- A hollow drive shaft, 849 mm long, that takes a motor's turning from behind a robot's elbow to its wrist: 11 N m at peak, about 3,300 rpm.
- Positions in mm from the rear end.
- Outside: keyed pulley, bore 30, at 1 to 35; ball bearing 30 × 42 × 7 at 35; ball bearing 30 × 62 × 16 at 779, which takes the gear's thrust through a loose spacer from 795 to 829; keyed mitre gear, bore 30, from 829 to the front end.
- A larger tube, bore 33, turns round it from 43 to 749.
- Inside runs a separate 15 mm shaft on three needle bearings, each 16 long: outside diameter 21 at 0 and at 609, and 23 at 833. Its two needle thrust bearings, 15 × 28, run against this part's end faces.
- Both hubs have keyways 5 mm wide, and also need a seat for a set screw M6, at 7 and at 839, a quarter turn from the key.
- Greased for life. 400 wanted each year.

Torque is no problem here: 11 N m makes about 3 MPa in the thinnest plain section. Room is. I saw the piece from drawn S355 tube, leave the middle at 31 mm with a 20 mm bore, and turn and grind only the ends. That leaves 1 mm of air to the outer tube, but only if both are straight: drawn tube may bow by 1.5 mm per metre, which is 1.3 mm over this length. So both tubes must be straightened to 0.3 mm before their ends are turned.

The bearing seats are 30.01 mm and the hubs' seats 29.98 mm, so each bearing slides over the hub's seat and is pressed only on its own width. The rear bearing stops against the 31 mm body. The front bearing's corner radius would ride over that 0.5 mm step, so a circlip in a groove is its stop. The gear pushes to the rear, and the spacer takes that thrust straight to the bearing; the circlip only keeps the shaft from moving forward.

The middle needle bearing sits 240 mm deep. The bore in front of it is opened to 21.5 mm so that its 21 mm cup can pass.

Over the front needle bearing a standard 4 mm keyway would break through. The low key for a 30 mm shaft, 8 × 5, needs 3.1 mm and would leave 0.4 mm. I take the low key 5 × 3, meant for shafts up to 17 mm: it needs 1.9 mm and leaves 1.6 mm of wall. At 11 N m it presses on the hub with about 75 MPa, which steel bears. Small flats take the set screws.

CAD program (FreeCAD, mm):

```python
"""A5 shaft. It lies along Z, with its rear end at z = -355 and its front end at z = 494."""

import FreeCAD as App
import Part
from FreeCAD import Vector

FOREARM = 820
KEYS = {30: (5, 3, 1.9)}  # DIN 6885 by shaft: width, height, depth in the shaft; the thin tubes take the low form of a smaller shaft
LEAD_IN = 0.5
PRESS = 0.02
BEARING_FIT = 0.01
GRINDING = 1
A4_REDUCER = dict(face=74)
ARM_FRONT = 350
WRIST_REAR = ARM_FRONT - FOREARM
FORK_FACE = WRIST_REAR + A4_REDUCER["face"]
APEX = -290  # where the mitre gears of A5 and A6 meet
SMALL_MITRE = dict(back=32)  # measured from the apex
TUBE_MITRE = dict(screw=(46, 6))
A4_BELT = -320
KEY_LONG = 14
THRUST = 4  # AXK 1528 between two washers
A5_TUBE = dict(d=30, bore=20, rear=-355, front=FOREARM + APEX - SMALL_MITRE["back"] - THRUST,
               raw=(A4_BELT + 7, FOREARM + FORK_FACE - 8),
               flats=(-348, FOREARM + APEX - TUBE_MITRE["screw"][0]),
               keys=(-330, FOREARM + APEX - TUBE_MITRE["screw"][0]))
CIRCLIP = dict(groove=28.6, wide=1.6, d=36.5, face=FOREARM + FORK_FACE)  # DIN 471 30 x 1.5, the stop of the A5 tube's front bearing
NEEDLES = dict(cup=21, ring=23, wide=16, deep=240, drill=20.8, way=21.5)


def turned(profile):
    """Revolves corners (radius, height) about the Z axis."""
    points = [Vector(r, 0, z) for r, z in profile]
    face = Part.Face(Part.makePolygon(points + points[:1]))
    return face.revolve(Vector(0, 0, 0), Vector(0, 0, 1), 360)


def keyway(z, d):
    wide, depth = KEYS[d][0] - PRESS, KEYS[d][2]
    r, c, x = wide / 2, (KEY_LONG - wide) / 2, d / 2 - depth
    outline = Part.Wire([
        Part.Arc(Vector(x, r, z + c), Vector(x, 0, z + c + r), Vector(x, -r, z + c)).toShape(),
        Part.makeLine(Vector(x, -r, z + c), Vector(x, -r, z - c)),
        Part.Arc(Vector(x, -r, z - c), Vector(x, 0, z - c - r), Vector(x, r, z - c)).toShape(),
        Part.makeLine(Vector(x, r, z - c), Vector(x, r, z + c)),
    ])
    return Part.Face(outline).extrude(Vector(depth + 0.5, 0, 0))


def tube_flats(tube):
    return [Part.makeBox(24, 1, 10, Vector(-12, tube["d"] / 2 - 1, z - 5)) for z in tube["flats"]]


def tube_keyways(tube):
    return [keyway(z, tube["d"]) for z in tube["keys"]]


NEEDLE_SEATS = (A5_TUBE["rear"], A5_TUBE["front"] - NEEDLES["deep"], A5_TUBE["front"] - NEEDLES["wide"])


def a5_shaft_shape():
    t, n, (rear, middle, front) = A5_TUBE, NEEDLES, NEEDLE_SEATS
    edge = 0.8
    end = t["front"]
    hub, journal, raw = (t["d"] - PRESS) / 2, (t["d"] + BEARING_FIT) / 2, (t["d"] + GRINDING) / 2
    cup, ring = (n["cup"] - PRESS) / 2, (n["ring"] - BEARING_FIT) / 2
    bore, drill, way = t["bore"] / 2, n["drill"] / 2, n["way"] / 2
    outer = [
        (hub - edge, rear), (hub, rear + edge), (hub, A4_BELT),
        (journal, A4_BELT), (journal, t["raw"][0]),
        (raw, t["raw"][0]), (raw, t["raw"][1]),
        (journal, t["raw"][1]), (journal, CIRCLIP["face"] + 16),
        (hub, CIRCLIP["face"] + 16), (hub, end - edge), (hub - edge, end),
    ]
    inner = [
        (cup + edge, rear), (cup, rear + edge), (cup, rear + n["wide"]),
        (bore, rear + n["wide"]), (bore, middle - 1),
        (drill, middle - 1), (drill, middle),
        (cup, middle), (cup, middle + n["wide"]),
        (way, middle + n["wide"]), (way, front),
        (ring, front), (ring, end - edge), (ring + edge, end),
    ]
    return turned(outer + inner[::-1])


part = a5_shaft_shape()

groove_start = Vector(0, 0, CIRCLIP["face"] - CIRCLIP["wide"])
groove = Part.makeCylinder(CIRCLIP["d"] / 2, CIRCLIP["wide"], groove_start).cut(
    Part.makeCylinder(CIRCLIP["groove"] / 2, CIRCLIP["wide"], groove_start))
part = part.cut(groove)

for tool in tube_flats(A5_TUBE) + tube_keyways(A5_TUBE):
    part = part.cut(tool)

result = part
Part.show(result)
```
